Inside every wheel hub of a tracked chassis, a ring keeps two ball bearings apart on a fixed 17 mm axle; there are 28 hubs, so 1,680 rings a year. The hub leaves 31 mm between its lip and its cap for both bearings, which are 10 mm wide, and the ring may touch only their inner rings, 22.8 mm across, because the seals begin there. When the machine turns on the spot, the ground pushes a wheel sideways with about 400 N, and that force passes through the ring; a cap closes the hub.

The bearings should stand as far apart as the hub allows, because a sideways push at the tread tries to tilt the wheel. Two 10 mm bearings in 31 mm leave 11 mm for the ring.

Its outside is 22 mm, 0.4 mm inside the edge of the inner rings all round, so it cannot rub on a seal. The bore is 17.2 mm and slides over the axle without locating on it. After the 0.3 mm edge breaks the end faces keep 111 mm², and 400 N presses on them with under 4 MPa.

Strength decides nothing, then, and at 1,680 a year quick cutting does. I drill and part the rings off free-cutting bar, then face them to length with the ends parallel, since a wedge would tilt the bearings. Zinc plating keeps rust off them.

The model, in FreeCAD:

```python
"""Bearing spacer."""

import FreeCAD as App
import Part
from FreeCAD import Vector

BEARING_SPACER = (22, 17.2, 11)  # outside, bore, length: the bearings stand 21 apart against the side push of a skid turn


def section(*points):
    """Half section (radius, z) of a turned piece."""
    corners = [Vector(r, 0, z) for r, z in points]
    return Part.Face(Part.makePolygon(corners + corners[:1]))


def bored(outside, bore, start, end, edge=0.5):
    """Half section of a sleeve with broken edges."""
    a, b = bore / 2, outside / 2
    return section((a + edge, start), (b - edge, start), (b, start + edge), (b, end - edge), (b - edge, end), (a + edge, end), (a, end - edge), (a, start + edge))


spacer = bored(*BEARING_SPACER[:2], 0, BEARING_SPACER[2], 0.3).revolve(Vector(0, 0, 0), Vector(0, 0, 1), 360)

result = spacer
Part.show(result)
```
